In the base of a small delivery robot, two horizontal steel plates are held apart by four identical columns. The rear castor pushes the lower plate up, and the columns pass that on to the upper one.

- Faces of the plates: 120 mm apart and parallel.
- Lower plate 6 mm thick, upper plate 4 mm; each has a 6.6 mm hole on the column's axis, for an M6 × 16 screw.
- Load: 130 N along a column, and a 350 N push fore and aft on the lower plate, shared by all four. The push acts 133 mm to one side of the plate's middle, so the nearest column takes the most, 143 N.
- A moving arm passes close by, so nothing may be wider than 26 mm.
- The robot is lifted by hand, so mass counts.
- Dry indoor use; 4,000 a year.

The loads are small: on 20 mm bar, the largest share of the push, 143 N × 60 mm = 8.6 N m, gives 11 MPa, and 130 N along it 0.5 MPa. What matters is that the ends are square and broad enough to keep the plates parallel. I take 20 mm round bar, which gives a wide shoulder round each 6.6 mm hole and stays clear of the arm.

Aluminium 6061-T6 weighs about 100 g a post, where steel would weigh 300, so four posts save 0.8 kg. The lathe faces the bar to 120 mm, breaks the edges by 0.5 mm and taps both ends.

Through the 6 mm plate a screw reaches 10 mm into the post, and through the 4 mm plate 12 mm. Both threads are 14 mm deep, so no screw bottoms and the post can go in either way up.

The model, in FreeCAD:

```python
"""Post."""

import math
import FreeCAD as App
import Part
from FreeCAD import Vector

POST_D = 20
POST_L = 120
BAR_EDGE = 0.5  # chamfer round both ends of the bar
PITCH = {2: 0.4, 3: 0.5, 4: 0.7, 5: 0.8, 6: 1, 10: 1.5}


def tan(degrees):
    return math.tan(math.radians(degrees))


def tap_drill_depth(d, depth):
    return depth + 3 * PITCH[d]


def tapped(d, depth):
    """A blind tapped hole, down from z = 0: the thread at its major diameter, then the tap drill and its point."""
    core, deep = (d - PITCH[d]) / 2, tap_drill_depth(d, depth)
    point = core * tan(31)
    thread = Part.makeCylinder(d / 2, depth, Vector(0, 0, -depth))
    drill = Part.makeCylinder(core, deep - depth, Vector(0, 0, -deep))
    tip = Part.makeCone(0, core, point, Vector(0, 0, -deep - point))
    return thread.multiFuse([drill, tip]).removeSplitter()


END_THREAD = 14  # depth of the thread in each end

post = Part.makeCylinder(POST_D / 2, POST_L)
post = post.makeChamfer(BAR_EDGE, [e for e in post.Edges if isinstance(e.Curve, Part.Circle)])
hole = tapped(6, END_THREAD)
post = post.cut(hole.translated(Vector(0, 0, POST_L)))
post = post.cut(hole.rotated(Vector(0, 0, 0), Vector(1, 0, 0), 180))

result = post
Part.show(result)
```
